The packer pumps this handle to tighten steel strap, and squeezes it to open the jaw. Datum: pivot axis; x along the handle, z toward its top, y across.

- Pivot shaft: 14 mm. Pinion on it: 12 mm wide at y 24.5, 16.3 mm tip radius. Walls at y 12.6 and 36.4.
- Drive pawl: 12 mm wide, 8 mm pin at x 24, z 8. Its 6 mm spring runs along z 0.5 from x 31 to 49. Its tab stands up through the top of the fork, and lifts it when pressed. Its tail needs a stop at 18° of lift, where it reaches x 33.6 at z 0.8.
- Gloved hand: 250 N at x 225, above a lower grip centred on y -2.5.
- Fully squeezed, the handle slopes up 11.5°. It then rests on a level frame top 1.5 mm below the pivot, 86 to 105 mm behind, having pressed down a lever at y -8 to -3.
- That lever raises a carrier, which swings on the same pivot. At full squeeze the carrier's bridge, at y up to 12.6, lies under the handle's neck, as high as z 5 at x 46 and z 1 at x 53. Its gear, driven by the pinion and 12 mm wide at y 24.5, then dips into the fork from below: axis at x 24, z -30, tip radius 25.9 mm, with a 26 mm hub as long as the fork is wide.
- Thrown forward, its top meets a stop at x 12 to 18, z 16, y 13 to 17, with 3.8 kN.
- 3,000 a year, outdoors.

Pinion and hand do not line up: the fork is centred on y 24.5, the lower grip near zero. The handle therefore starts as a fork and shifts sideways between x 46 and 92. The 25 mm offset twists it with only 250 N x 25 mm = 6 N m.

Such a curved piece with pockets suits investment casting, in 42CrMo4 toughened to 40 HRC.

The fork is 23 mm wide with a 12.8 mm slot, leaving 5.1 mm cheeks on both sides of pinion and pawl. Ribs in the slot stop the pawl's tail, and a round pocket seats its spring. The pawl pin slips through the near cheek and is pressed into the far one, so pressing does not squeeze the fork.

The top stays flat, 16 mm above the axis, where it meets the forward stop. Below, a boss 9 mm wide presses the lever and then lands flat on the frame.

The grip is hollowed underneath to save mass, and ends in a palm pad 32 mm wide.

CAD program (CadQuery, mm):

```python
"""Handle."""

import math
import cadquery as cq

GEAR_W = 12
PIVOT_D = 14
LOBE_R = 16
END_PLAY = 0.4
PAWL_PIN_D = 8
SLIP, PRESS = 0.03, 0.005  # ground holes, over and under nominal: a dowel slips through the near cheek and is pressed into the far one
FORK = (13, 36)
GEAR_Y = sum(FORK) / 2
CHEEKS = (GEAR_Y - GEAR_W / 2 - END_PLAY, GEAR_Y + GEAR_W / 2 + END_PLAY)
EDGE_R, CORNER_R = 1.2, 0.6
GRIP_TOP = 56.5
HANDLE_POSE = 20
SQUEEZE = 8.5
FORK_END, FORK_UNDER, BLEND_R, PAWL_RIB = 44, -7.5, 4, 2.8
PAWL_HEEL = 7
PAWL_ARM = 7.5
PAWL_LIFT = 18
PAWL_SPRING = (6, 0.6, 18)
GRIP = [(46, 13, 36, -7.5, 16, 1.2, 1.2), (55, 3, 36, -7.5, 15.5, 2.5, 1.2), (64, -8, 34, -7.5, 15, 4, 1.2), (73, -11.5, 24, -7, 14.5, 6, 1.2),
        (82, -11.5, 14, -6.5, 14, 7, 1.2), (92, -11.5, 11.5, -6.8, 13, 7, 1.2), (106, -11.5, 11, -7.2, 11.2, 7, 1.2), (124, -11.5, 11, -8, 8.8, 7, 1.2),
        (144, -11.5, 10.5, -8.8, 6.5, 7, 1.2), (164, -11.5, 10.5, -9.4, 4.3, 7, 1.2), (182, -11.5, 10.5, -9.8, 2.3, 6.5, 1.2), (194, -11.5, 10.5, -9.8, 1.3, 6, 1.5),
        (203, -13, 12, -5, 2, 3.5, 2), (212, -15.5, 14.5, -3.5, 5.5, 3.5, 2), (222, -16.5, 15.5, -2, 8.3, 3.5, 2), (232, -16.5, 15.5, -0.5, 9, 3.5, 2),
        (242, -16, 15, -0.5, 7.5, 3.5, 2), (249, -15, 14, -2, 5.3, 3.5, 2), (253, -12, 11, -1.5, 3, 2, 1.8)]
PIVOT = (58, 58)
PAWL_PIN = (24, 8)
PAWL_SEAT = (PAWL_PIN[0] + PAWL_HEEL + PAWL_SPRING[2], GEAR_Y, PAWL_PIN[1] - PAWL_ARM)


def turned(x, y, angle):
    """A point turned about the origin, in degrees."""
    a = math.radians(angle)
    return x * math.cos(a) - y * math.sin(a), x * math.sin(a) + y * math.cos(a)


def outline(workplane, *circles):
    """The wire of a belt run anticlockwise round circles (x, y, radius): a negative radius is hollow, none a corner."""
    circles = [(c[0], c[1], c[2] if len(c) > 2 else 0) for c in circles]
    spans = []
    for (ax, ay, ra), (bx, by, rb) in zip(circles, circles[1:] + circles[:1]):
        dx, dy = bx - ax, by - ay
        out = math.atan2(dy, dx) + math.asin((ra - rb) / math.hypot(dx, dy)) - math.pi / 2
        ux, uy = math.cos(out), math.sin(out)
        spans.append(((ax + ux * ra, ay + uy * ra), (bx + ux * rb, by + uy * rb)))
    belt = workplane.moveTo(*spans[0][0])
    for (_, end), (following, _) in zip(spans, spans[1:] + spans[:1]):
        belt = belt.lineTo(*end)
        if math.dist(end, following) > 1e-6:
            belt = belt.tangentArcPoint(following, relative=False)
    return belt.close()


def slab(circles, near, far, edge=0):
    """A side profile between two faces across the tool, with rounded edges."""
    piece = outline(cq.Workplane("XZ", origin=(0, far, 0)), *circles).extrude(far - near)
    return piece.edges("not |Y").fillet(edge) if edge else piece


def disc(at, d, near, far):
    return cq.Workplane("XZ", origin=(at[0], far, at[1])).circle(d / 2).extrude(far - near)


def grip_section(x, near, far, under, top, r, low):
    return outline(cq.Workplane("YZ", origin=(x, 0, 0)),
                   (near + low, under + low, low), (far - low, under + low, low), (far - r, top - r, r), (near + r, top - r, r)).val()


def under_lip():
    return slab([(40, -20), (80, -20), (80, -8), (76.5, -1.2, -6), (58, 1, 10), (40, 13)], -20, FORK[0], BLEND_R)


def fork_slot():
    slot = slab([(-40, -20), (FORK_END, -20), (FORK_END, 20), (-40, 20)], *CHEEKS, CORNER_R)
    # A rib on each cheek stops the pawl's heel when the tab is pressed
    stop = PAWL_PIN[0] + turned(PAWL_HEEL - 1, -PAWL_ARM - 2, PAWL_LIFT)[0] + 1
    rib = [(stop + 1, -2, 1), (FORK_END + 1, -4), (FORK_END + 1, 6), (stop + 1, 3, 1)]
    for y in CHEEKS:
        slot = slot.cut(slab(rib, y - PAWL_RIB, y + PAWL_RIB))
    seat = cq.Workplane("YZ", origin=PAWL_SEAT).circle(PAWL_SPRING[0] / 2 + 0.3).extrude(-10)  # seats the pawl spring
    return slot.union(seat)


def handle_casting():
    neck = GRIP[0][0]
    fork = slab([(0, 0, LOBE_R), (30, FORK_UNDER - 30, -30), (neck, FORK_UNDER), (neck, LOBE_R)], *FORK)
    fork = fork.faces("|Y").edges("not >X").fillet(EDGE_R)
    grip = cq.Solid.makeLoft([grip_section(*row) for row in GRIP])
    # The boss presses the lift lever, and stops on the frame
    toe, heel = (turned(x, GRIP_TOP - PIVOT[1], SQUEEZE - HANDLE_POSE) for x in (85.5, 105))
    return (
        fork.union(cq.Workplane(obj=grip))
        .cut(under_lip())
        .cut(slab([(111, -15), (188, -15), (183, -5.5, 4), (115, 2.5, 4)], -8, 7, 3.5))  # hollow underneath
        .cut(slab([(53, -15), (68, -15), (64, 7, 4), (57, 7, 4)], 15, 27, 3))
        .cut(slab([(80, -15), (108, -15), (104, 4, 3), (84, 6, 3)], -1, 7, 2.5))
        .union(slab([(80, -4), toe, heel, (108, -4)], -10, -1, 0.8))
        .cut(fork_slot())
    )


result = (
    handle_casting()
    .cut(disc((0, 0), PIVOT_D, *FORK))
    .cut(disc(PAWL_PIN, PAWL_PIN_D + SLIP, FORK[0], GEAR_Y))
    .cut(disc(PAWL_PIN, PAWL_PIN_D - PRESS, GEAR_Y, FORK[1]))
)
```
